- What it does: steadies a 36 mm cable bundle where it comes down from an arch onto a robot's turning deck.
- Deck: a flat machined seat 72 mm across with two M6 threads, 28 mm apart. Their midpoint is the datum.
- Bundle: held upright by a bought clamp with a single M6 screw. The screw sits 148 mm above the deck on a vertical face parallel to the line of the threads, 22 mm from the datum. Its head faces away from the datum.
- Load: 100 N of cable pull at the clamp, any direction, repeated with every swing.
- Indoors, dusty; cables must not meet sharp edges.
- 300 a year.

Two faces at right angles, one on the deck and one for the clamp, make an angle bracket: laser-cut S235, bent once. Tumbling takes the burrs off before the cables come near.

The sheet is 6 mm thick and 50 wide. A 100 N pull at 142 mm above the foot gives about 47 MPa and half a millimetre of movement. In 4 mm sheet it would move 1.7 mm with every swing. The thickness also gives the clamp's M6 six turns of thread, so no nut is needed behind it.

The upright is 165 mm tall, 17 mm above the clamp's screw. The foot is 40 mm long and stays on the seat. Its two 6.6 mm holes lie 10 mm beyond the end of the bend, so the screw heads sit flat. They are drilled after bending, as is the clamp's thread.

The model, in FreeCAD:

```python
"""Cable post."""

import math
import FreeCAD as App
import Part
from FreeCAD import Vector

X, Y, Z = Vector(1, 0, 0), Vector(0, 1, 0), Vector(0, 0, 1)
CLEAR = {3: 3.4, 4: 4.5, 5: 5.5, 6: 6.6, 8: 9, 10: 11, 12: 13.5, 16: 17.5, 20: 22}

POST_LINE, POST_W, POST_T, POST_SCREWS, POST_CLIP_Z = [(-22, 165), (-22, 0), (18, 0)], 50, 6, [(0, -14), (0, 14)], 148


def folded(line, thickness, radius):
    """Section of an upright sheet whose outside follows the line, bending to the left into a foot."""
    (left, top), (left, bottom), (right, bottom) = line
    outer = radius + thickness
    bend_x, bend_z = left + outer, bottom + outer

    def point(x, z):
        return Vector(x, -POST_W / 2, z)

    def bend(r):
        middle = r * math.sqrt(0.5)
        return Part.Arc(point(bend_x - r, bend_z), point(bend_x - middle, bend_z - middle), point(bend_x, bend_z - r)).toShape()

    edges = [
        Part.makeLine(point(left, top), point(left, bend_z)),
        bend(outer),
        Part.makeLine(point(bend_x, bottom), point(right, bottom)),
        Part.makeLine(point(right, bottom), point(right, bottom + thickness)),
        Part.makeLine(point(right, bottom + thickness), point(bend_x, bottom + thickness)),
        bend(radius),
        Part.makeLine(point(left + thickness, bend_z), point(left + thickness, top)),
        Part.makeLine(point(left + thickness, top), point(left, top)),
    ]
    return Part.Face(Part.Wire(edges))


post = folded(POST_LINE, POST_T, POST_T).extrude(Y * POST_W)

# foot screws
holes = [Part.makeCylinder(CLEAR[6] / 2, POST_T + 2, Vector(x, y, -1), Z) for x, y in POST_SCREWS]
# clip screw
holes.append(Part.makeCylinder(6 / 2, POST_T + 2, Vector(POST_LINE[0][0] - 1, 0, POST_CLIP_Z), X))

result = post.cut(holes)
Part.show(result)
```
